- Seals the power lead where it enters a servo motor's cable outlet, against dust, splash and oil mist.
- Lead: round, 6 diameter, smooth jacket.
- Pocket in the outlet: 9.5 wide at its mouth and 9.2 at its roof, 9.1 high and about 3.5 long, closed below by a flat rubber gasket. The lead's axis runs mid-width, 4.2 above that gasket.
- The grommet goes into the pocket from below, already on the lead; the outlet's screws then close it.
- It carries no pull, since the lead is anchored elsewhere.
- It must not hold the outlet off its seat.
- Up to about 100 °C, no movement in use.
- 100,000 a year.

Rubber seals only while it is squeezed on every side, and it needs somewhere to go. The grommet is therefore larger than its pocket across the lead and shorter along it.

It is a block 9.9 wide and 9.3 high with a 5.6 mm hole. Beside the lead, 2.15 mm of rubber is pressed into 1.68 mm, a squeeze of 22%. Above the lead it is 17%, and below it 14%.

At 2.4 mm long it fills about four fifths of the pocket, so it can bulge along the lead and the outlet still comes down to its seat. The hole sits off centre in height, as the lead does.

NBR stands oil. The section is the same from end to end, so a plain compression mould parted at one end face makes it.

The model, in CadQuery:

```python
"""Power grommet.

The origin lies on the lead's axis, at one end face; y points up, away from the gasket, and z along the lead.
"""

import cadquery as cq

POWER_HIGH = 11.1
POWER_WALL = 2
POWER_CABLE = 6
POWER_CABLE_Z = 4.2
BUSH = (9.5, 3.5)  # pocket of the grommet: width, length
GROMMET_LONG = 2.4  # shorter than its pocket, which leaves the squeezed rubber room to bulge along the lead
SQUEEZE = 0.2  # a side, on the lead and against the pocket's side walls and roof; none is added at the gasket

high = POWER_HIGH - POWER_WALL + SQUEEZE
grommet = (
    cq.Workplane("XY")
    .moveTo(0, high / 2 - POWER_CABLE_Z)
    .rect(BUSH[0] + 2 * SQUEEZE, high)
    .extrude(GROMMET_LONG)
    .edges("|Z")
    .fillet(0.5)
    .cut(cq.Workplane("XY").circle(POWER_CABLE / 2 - SQUEEZE).extrude(GROMMET_LONG))
)

result = grommet
```
